- The sacrificial end stop of a robot's elbow joint. It bears normal contact unharmed, and is crushed and replaced after a runaway.
- It sits in a reamed hole 5.98 in diameter and 9 deep, in the face of a cast aluminium seat.
- A cast iron lug, about 13 wide there, must touch it when the lug is 12 from the seat's face.
- The contact is 89 from the joint's axis.
- Normal worst case: the drive pushes with its peak of 412 N m.
- Runaway: 83 J to absorb. The seat may see up to 24 kN.
- Nothing else should be needed to hold it in place.
- 400 a year.

Two forces bracket this piece. The drive's peak is 412 N m / 0.089 m = 4.6 kN and must leave no mark; a runaway must stay under 24 kN.

Soft aluminium 1050-H14 yields at roughly 100 MPa. A head of 12 diameter has 113 mm², so the drive loads it to 41 MPa. At 8 diameter it would be 92 MPa, too near yield. In a runaway the head shortens by about 5 of its 12 mm: 83 J over 5 mm is a mean of 17 kN. The force climbs as the head spreads, so the peak against the seat's 24 kN has to be tested.

The head's 12 mm length puts first contact where it is asked. A 6 mm spigot, 8 long, is pressed into the hole with 0.02 of interference, and 1 mm stays free at the bottom. The chamfer starts it straight. It is turned spigot first from rod and parted off.

The part in build123d (millimetres):

```python
"""J3 buffer."""

import math
from build123d import *

LEAD = 0.6  # lead-in chamfer of seats and spigots


def outline(*points):
    """A face through corners (x, y), or (x, y, radius) where they are rounded."""
    edges, marks = [], []
    for before, here, after in zip(points[-1:] + points[:-1], points, points[1:] + points[:1]):
        at = Vector(here[:2])
        if len(here) == 2 or not here[2]:
            marks.append([at])
            continue
        a, b = (Vector(before[:2]) - at).normalized(), (Vector(after[:2]) - at).normalized()
        half = math.acos(a.dot(b)) / 2
        run = here[2] / math.tan(half)
        marks.append([at + a * run, at + (a + b).normalized() * (here[2] / math.sin(half) - here[2]), at + b * run])
    for here, after in zip(marks, marks[1:] + marks[:1]):
        if len(here) == 3:
            edges.append(Edge.make_three_point_arc(*here))
        if (here[-1] - after[0]).length > 1e-6:
            edges.append(Edge.make_line(here[-1], after[0]))
    return upward(Face(Wire(edges)))


def upward(face):
    return face if face.normal_at().Z > 0 else -face


def turned(*profile, on=Plane.XY, mode=Mode.ADD):
    """Revolves a profile of (radius, z) corners about the plane's normal."""
    return revolve(on.location * (Plane.XZ * outline(*profile)), Axis(on.origin, on.z_dir), mode=mode)


def shaft_end(d, z, toward):
    """Two profile corners: the chamfered end of a diameter that lies toward +z or -z of z, from the face to the flank."""
    return [(d / 2 - LEAD, z), (d / 2, z + toward * LEAD)]


J3_BUFFER = (12, 12)
J3_BUFFER_SPIGOT = (6, 8)
J3_BUFFER_PROFILE = [(0, -J3_BUFFER_SPIGOT[1]), *shaft_end(J3_BUFFER_SPIGOT[0], -J3_BUFFER_SPIGOT[1], 1), (J3_BUFFER_SPIGOT[0] / 2, 0), (J3_BUFFER[0] / 2, 0), (J3_BUFFER[0] / 2, J3_BUFFER[1]), (0, J3_BUFFER[1])]

with BuildPart() as buffer:
    turned(*J3_BUFFER_PROFILE)

result = buffer.part
```
